Design the deck of a studio camera pedestal; 150 a year. Datum: column axis, x right, y back, mm.

Standing on top:
- column foot, M6 threads at (±36.5, ±25)
- motor mount, M5 threads on a 70 circle at 45° round (0, −115.5), adjustable 3 each way in y
- M4-threaded blocks at (±58.5, −162), (±58.5, 28), (−103, −73), (−103, −49), and bracket nuts at (31, −59), (47, −59)
- parts held by M4 from above at (−56, −8), (−22, −61.4), (−22, −156.6), (50, −141), (50, −71), (−104.5, −83), (−104.5, −14); M3 at (56.5, 6)
- boxes reaching x −112 and y −170 to 45

A flat dolly plate lies underneath, open below the motor mount: M8 bolts come up at (±60, −146), (±60, −26); M6 bolts go down at (±97, −105). Pulleys of 38.6 diameter at (0, 0) and (0, −115.5), and rope nuts at (25, −18), (−25, 18), need access from below.

Tipping puts at most 45 N m on the column.

Every neighbour meets this part on one of two flat faces, so it is a plate: 230 × 228 × 10 mm, laser-cut from 6061-T6, then drilled and tapped in a jig.

The 10 mm allows the M8 bolts up to 1.25 diameters of thread. The tipping moment pulls on two column bolts across 50 mm: 45/0.05 = 900 N, or 450 N each, which M6 carries easily.

The motor mount's screw heads stand in the dolly plate's openings. The other screws that enter parts above are countersunk from below, so the underside lies flat on the dolly. Parts held from above get threads in the plate.

The motor mount's four slots are 12 × 7.5 mm along y. An M5 screw can move 3.5 mm each way in them, enough to tension the belt.

One 73 × 40 mm slot, turned 36 degrees, opens the column's pulley and both rope nuts together. A 44 mm hole gives access to the motor's pulley.

The column screws at (36.5, −25) and (−36.5, 25) limit the slot's length: their 13.6 mm countersinks would break into the ends of a 76 mm slot by 0.6 mm. At 73 mm there is a 0.9 mm rim, and a 7 mm socket, up to 11 mm in outside diameter, still goes onto the M4 rope nuts.

CAD program (CadQuery, mm):

```python
"""Base plate."""

import cadquery as cq

SERVICE_L = 73  # opens the rope nuts, and ends short of the column screws' countersinks
SERVICE_D = 40
SERVICE_ANGLE = -36
PULLEY_WAY = 44  # under the motor's pulley: the belt goes in here
PLATE_T = 10
BASE_PLATE = (-115, 115, -178, 50)
BASE_BOLTS = [(x, y) for x in (-60, 60) for y in (-146, -26)]  # M8 on a 120 square, for dolly or ceiling
DECK_BOLTS = [(x, -105) for x in (-97, 97)]
FOOT_BOLTS = [(x, y) for x in (-36.5, 36.5) for y in (-25, 25)]
LIFT_BELT_CENTRES = 115.5  # HTD 3M
MOTOR_Y = -LIFT_BELT_CENTRES
MOTOR_PCD = 70
BOX = (-67, 67, -170, 45)
BOX_T = 1.5
BOX_BLOCKS = (-157, 33)  # along each side wall
BLOCK_SIDE = 14
BLOCK_HOLE = 5
SIDE_W = 45
SIDE_WALL = 2
SIDE_Y = -31
SIDE_X = BOX[0] - SIDE_W / 2
SIDE_BLOCKS = (-68, -44)
PANEL_SCREWS = [(-15, y) for y in (-52, 17)]
SUPPLY_AT = (-36, -109, 245)
CONTROL_SUPPLY_AT = (14, -55, 245)  # on edge between motor and column
CROSS_SCREWS = [(x, -12) for x in (17, 33)]
BRACKET_HOLE = 6
DRIVE_AT = (50, -106)
DRIVE_PITCH = 70
RESISTOR_AT = (56.5, 6)
EARTH_AT = (-56, -8)
STANDOFF_H = 8
SUPPLY_BOARD_W = 101.6  # the 4 x 2 inch standard outline
SUPPLY_BOARD_INSET = 3.175
CLEARANCE = {3: 3.4, 4: 4.5, 5: 5.5, 6: 6.6, 8: 9}


def sink(size, below=0.1):
    """The countersink's diameter, so that an ISO 10642 head lies `below` the face."""
    return 2.24 * size + 2 * below


def from_below(points):
    """Points of the plate as seen on its underside, where y is reversed."""
    return [(x, -y) for x, y in points]


BLOCK_X = BOX[1] - BOX_T - BLOCK_SIDE / 2
SIDE_BLOCK_X = SIDE_X - SIDE_W / 2 + SIDE_WALL + BLOCK_SIDE / 2
DECK_BLOCKS = [(x, y) for x in (-BLOCK_X, BLOCK_X) for y in BOX_BLOCKS] + [(SIDE_BLOCK_X, y) for y in SIDE_BLOCKS]
BRACKETS = [(SUPPLY_AT[0] + STANDOFF_H, SUPPLY_AT[1] + s * (SUPPLY_BOARD_W / 2 - SUPPLY_BOARD_INSET)) for s in (1, -1)]
SUPPLY_SCREWS = [(x + BRACKET_HOLE, y) for x, y in BRACKETS]
DRIVE_SCREWS = [(DRIVE_AT[0], DRIVE_AT[1] + s * DRIVE_PITCH / 2) for s in (-1, 1)]
CROSS_BRACKET_AT = (CONTROL_SUPPLY_AT[0], CONTROL_SUPPLY_AT[1] + STANDOFF_H)
DECK_SCREWS = [(x, y - BLOCK_HOLE) for x, y in DECK_BLOCKS] + [(CROSS_BRACKET_AT[0] + x, CROSS_BRACKET_AT[1] + y) for x, y in CROSS_SCREWS]
PANEL_PILLARS = [(SIDE_X + x, SIDE_Y + y) for x, y in PANEL_SCREWS]

x0, x1, y0, y1 = BASE_PLATE
plate = (
    cq.Workplane("XY")
    .moveTo((x0 + x1) / 2, (y0 + y1) / 2)
    .rect(x1 - x0, y1 - y0)
    .extrude(PLATE_T)
    .edges("|Z")
    .fillet(3)
)

# belt way, motor slots and service opening
plate = (
    plate.faces(">Z")
    .workplane(origin=(0, 0, 0))
    .tag("top")
    .center(0, MOTOR_Y)
    .circle(PULLEY_WAY / 2)
    .polarArray(MOTOR_PCD / 2, 45, 360, 4, rotate=False)  # the belt is tightened along these
    .slot2D(12, 7.5, 90)
    .cutThruAll()
    .workplaneFromTagged("top")
    .slot2D(SERVICE_L, SERVICE_D, SERVICE_ANGLE)
    .cutThruAll()
)

# tapped holes, then the deck bolts' clearance holes
plate = (
    plate.workplaneFromTagged("top")
    .pushPoints(BASE_BOLTS)
    .hole(8)
    .workplaneFromTagged("top")
    .pushPoints([RESISTOR_AT])
    .hole(3)
    .workplaneFromTagged("top")
    .pushPoints([EARTH_AT] + SUPPLY_SCREWS + DRIVE_SCREWS + PANEL_PILLARS)
    .hole(4)
    .workplaneFromTagged("top")
    .pushPoints(DECK_BOLTS)
    .hole(CLEARANCE[6])
)

# screws countersunk in the underside
plate = (
    plate.faces("<Z")
    .workplane(origin=(0, 0, 0))
    .tag("underside")
    .pushPoints(from_below(FOOT_BOLTS))
    .cskHole(CLEARANCE[6], sink(6), 90)
    .workplaneFromTagged("underside")
    .pushPoints(from_below(DECK_SCREWS))
    .cskHole(CLEARANCE[4], sink(4), 90)
)

result = plate
```
